Seven of these posts hold the two 2 mm plates of a camera gimbal's arch parallel, with 38 mm between their inner faces. An M3 screw comes through a 3.2 mm hole in each plate, in line with the post, and is tightened to 0.5 N m; the nearest moving neighbour, a 9 mm bearing on an axle parallel to the post, passes with its surface 5.5 mm from the post's centre line. With 200 gimbals a year that makes 1,400 posts, which have to be light, since they fly, and live outdoors in dry air.

The length is the gap, 38 mm, and both ends must be square, because they set how parallel the plates stand.

An M3×8 screw reaches 6 mm past a 2 mm plate, so the thick ends are 6 mm long and the whole engaged thread lies in full section. They are 5.5 mm across. At 0.5 N m a screw pulls about 500 / (0.2 × 3) = 830 N. After the 0.3 mm chamfer the end face bears on about 10.8 mm² round the plate's hole, which gives 77 MPa, well inside what 6061-T6 bears.

Between the ends the post is waisted to 4.5 mm to save weight. The holes are tapped 8 mm deep and drilled 10 mm, so a screw cannot bottom. The post is turned from 6 mm bar and anodised gold.

The model, in OpenSCAD:

```openscad
// Standoff.

$fn = 96;

M3 = 3;
M3_CORE = 2.5;
LEAD_IN = 0.3;
ARCH_GAP = 38;
STANDOFF_D = 5.5;
STANDOFF_WAIST = 4.5;
STANDOFF_END = 6;
STANDOFF_TAPER = 1.2;
TAP_DEPTH = 8;
DRILL_DEPTH = 10;

// [radius, height] along the upper half of a standoff with thick ends.
function post_side(length, end_d, waist_d) =
    let (tip = length / 2)
    [
        [waist_d / 2, tip - STANDOFF_END - STANDOFF_TAPER],
        [end_d / 2, tip - STANDOFF_END],
        [end_d / 2, tip - LEAD_IN],
        [end_d / 2 - LEAD_IN, tip]
    ];

// [radius, height] down a blind M3 hole.
function tapped_end(tip) = [
    [M3 / 2, tip],
    [M3 / 2, tip - TAP_DEPTH],
    [M3_CORE / 2, tip - TAP_DEPTH],
    [M3_CORE / 2, tip - DRILL_DEPTH],
    [0, tip - DRILL_DEPTH - 0.3 * M3_CORE]
];

module post() {
    half = concat(post_side(ARCH_GAP, STANDOFF_D, STANDOFF_WAIST), tapped_end(ARCH_GAP / 2));
    rotate_extrude()
        polygon(concat(half, [for (i = [len(half) - 1 : -1 : 0]) [half[i][0], -half[i][1]]]));
}

post();
```
